- Stiffens a soft silicone ear and holds it on a demonstration head, so that shop staff can change the ear by hand from outside.
- Datum: canal axis at the ear's seat; depth runs inward.
- Ear: its root is 4.5 mm deep and reaches about 12 mm ahead of the axis, 19 behind, 29 above and 23 below. The silicone is moulded on this part and needs an 11 mm way for the canal. Behind the root a soft 18 mm stem runs on round the canal to a seal at 12.5 mm depth, which pushes the ear outward with about 4 N.
- Panel, from 4.5 to 8 mm depth: an 8.3 mm round hole 16 mm below the axis, and an upright slot of 8.3 × 9.3 mm 19.5 mm above it.
- Fixed holder, from 8 to 14 mm depth: behind each hole a window 5.8 mm wide fore and aft and 4.8 mm high. Free space follows to 22 mm.
- On with less than 25 N, off with 20 to 40 N, many times.
- Hearing aids sit close by and react to magnets.
- Yearly need: 150.

Magnets are ruled out, and a tool-free change leaves a snap fit. Sintered PA12 suits both halves of the job: it is tough enough for springy prongs, and its rough skin keys into silicone.

A 3 mm plate follows the root's outline 1.5 mm inside it. Eight 4 mm holes let the silicone run through, and a 14 mm hole clears the canal.

Two 8 mm collars reach 6 mm deep. The lower one locates the ear in the round hole; the upper one only stops rotation, since its slot takes up scatter in the spacing.

From each collar stand two prongs, 4 mm wide and 1.5 mm thick. They bend by 0.5 mm over 8 mm: 1.5 × 1.5 × 0.5 / 8² = 1.8 % strain. Their noses lead in at 20° and their barbs catch at 45°, so a straight pull frees them. At 1700 MPa and a friction of 0.2 the four prongs take 14 N on and 34 N off. The stem's 4 N help only on the way off, since on the way in the barbs enter their windows before it touches. The estimate is thus 14 N on and 30 N off, to be tested.

The bend stretches the prongs' outer faces, and a sharp corner at the foot can there about double the strain, to 3.5 %, and start a crack after many changes. The 0.5 mm bevel on the inner, pressed side doesn't help against that. So each outer foot runs into its collar with a 0.5 mm radius, a third of the prong's thickness, which keeps the peak to about 1.3 times the plain strain, or 2.3 %. The radius ends within the collar's own outline, so it clears the panel's holes. It stiffens the prongs by 3 % at most, which moves neither force by more than about 1 N.

The model, in CadQuery:

```python
"""Left ear carrier.

The origin is the canal axis at the ear's seat; y points up and z outward, so depths are negative.
The right carrier is drawn first, with x forward, and then mirrored: on the left one, forward is -x.
"""

import cadquery as cq

EAR_RIBS = [  # x, y of the concha's lip, and how far it overhangs; x, y, z of the outline; x, y of the root
    (0.6, -6.5, 1.4, 12.3, -8, 7.5, 11.8, -8), (-0.6, -2.8, 5, 11.2, -1.5, 7.5, 10.7, -1.5), (0.2, 1.5, 3.8, 9.5, 4.5, 7.5, 9, 4.5),
    (0.8, 5.3, 0, 8, 10.5, 7.5, 7.5, 10.5), (-0.3, 7.5, 0, 7, 19, 7.5, 6.5, 18.5), (-2, 9.3, 0, 4, 24.5, 7.5, 3.5, 24),
    (-3.2, 11.5, 0, -1, 27.5, 8, -1.2, 27), (-4.2, 13, 0, -5.5, 31.3, 10, -4.8, 28.3), (-5.7, 11.7, 1.2, -10.5, 33.2, 12.3, -8.5, 28.7),
    (-7.5, 10, 1.3, -16, 31.6, 15, -12, 26), (-10, 8, 0, -22, 26, 17.5, -15, 20.5), (-12.3, 5.5, 0, -26.5, 17.5, 18.5, -17.5, 13),
    (-13.8, 2.3, 0, -28.5, 8, 17.5, -19, 6), (-14.3, -1.3, 0, -28, -2, 15.5, -19, -2), (-13.5, -5, 0, -25.3, -11, 14.5, -17.5, -9),
    (-11.7, -8.2, 0, -20.5, -19, 13, -14.5, -15), (-8.8, -8.6, 1.7, -15, -24.8, 12, -11, -19), (-6, -9.2, 2.2, -9.5, -29.3, 11, -7, -21.5),
    (-3.4, -12, 0, -3.5, -31, 10, -3, -22.5), (-0.8, -14.8, 0, 1.8, -29.3, 9, 0.5, -22.5), (1.2, -14.8, 0, 4.5, -24.8, 8, 3.8, -22.3),
    (2, -12.5, 0, 7.8, -21.5, 7.5, 7.2, -20.7), (1.7, -9.5, 0, 11.2, -15.5, 7.5, 10.7, -15.2),
]
CARRIER_T, CARRIER_COVER, CARRIER_HOLE = 3, 1.5, 14  # a stiff plate in the root, the silicone round its rim, and the way for the canal
KEY_D, CARRIER_KEYS = 4, [(-7.5, 22.5), (-9.5, 16), (-2.5, 11.5), (-12, 9), (-12.5, 1.5), (-11, -6), (-7.5, -12.5), (5.5, -9.5)]  # the silicone runs through these
EAR_STUDS, COLLAR_D, COLLAR_END = (19.5, -16), 8, 6  # y of the two snap studs; their collars centre the ear in the panel
PRONG_W, PRONG_T, PRONG_SPAN, PRONG_PLAY = 4, 1.5, 5.5, (0.15, 0.4)  # play in the holder's window, along and across their bending
BARB, BARB_LAND, BARB_NOSE = 0.5, 0.4, (1, 2.7)  # it catches on 45 degrees, and leads in on 20
PRONG_FOOT = (0.4, 0.5)  # width and height of the 0.5 radius that eases each prong's stretched outer face into its collar
SOCKET_T = 8
HOLDER_LUG = 6
LEAD_IN = 0.4
SIDES = (1, -1)  # the two prongs of a stud, turned opposite ways
UP = cq.Vector(0, 0, 1)


def ear_root(more):
    """The outline of the ear's root, grown by more."""
    root = [cq.Vector(*row[6:]) for row in EAR_RIBS]
    outward = [(b - a).normalized().cross(UP) for a, b in zip(root[-1:] + root[:-1], root[1:] + root[:1])]
    points = [(p + n * more).toTuple() for p, n in zip(root, outward)]
    return cq.Workplane("XY").spline(points, periodic=True, parameters=list(range(len(points) + 1)), makeWire=True)


def carrier_body():
    """The right carrier's plate and collars; all but the collars' last 1.5 mm lies in the silicone."""
    return (
        ear_root(-CARRIER_COVER)
        .extrude(-CARRIER_T)
        .pushPoints([(0, 0)])
        .hole(CARRIER_HOLE)
        .pushPoints(CARRIER_KEYS)
        .hole(KEY_D)
        .pushPoints([(0, y) for y in EAR_STUDS])
        .circle(COLLAR_D / 2)
        .extrude(-COLLAR_END)
    )


def prong():
    """Its barb bears on the far edge of the holder's window."""
    outer, inner, catch = PRONG_SPAN / 2, PRONG_SPAN / 2 - PRONG_T, -SOCKET_T - HOLDER_LUG
    crest, (nose_in, nose_l) = outer + PRONG_PLAY[0] + BARB, BARB_NOSE
    land, tip = catch - BARB - BARB_LAND, catch - BARB - BARB_LAND - nose_l
    toe, eased, sunk = outer + PRONG_FOOT[0], -COLLAR_END - PRONG_FOOT[1], 1 - COLLAR_END  # sunk, as the toe's corners reach over the collar's chamfer
    return (
        cq.Workplane("YZ")
        .moveTo(toe, -COLLAR_END)
        .lineTo(toe, sunk)
        .lineTo(inner - 0.5, sunk)
        .lineTo(inner - 0.5, -COLLAR_END)
        .lineTo(inner, -COLLAR_END - 0.5)
        .lineTo(inner, tip)
        .lineTo(crest - nose_in, tip)
        .lineTo(crest, land)
        .lineTo(crest, catch - BARB)
        .lineTo(outer, catch + PRONG_PLAY[0])
        .lineTo(outer, eased)
        .tangentArcPoint(PRONG_FOOT)
        .close()
        .extrude(PRONG_W / 2, both=True)
    )


def make_right_ear_carrier():
    """The ear is moulded round it and through its holes. Its studs snap into the microphone holder from outside; magnets would switch a hearing aid to its telephone program"""
    carrier = carrier_body().edges("<Z").chamfer(LEAD_IN)
    for y in EAR_STUDS:
        for side in SIDES:
            carrier = carrier.union(prong().rotate((0, 0, 0), (0, 0, 1), 90 * side).translate((0, y, 0)))
    return carrier


result = make_right_ear_carrier().mirror("YZ")
```
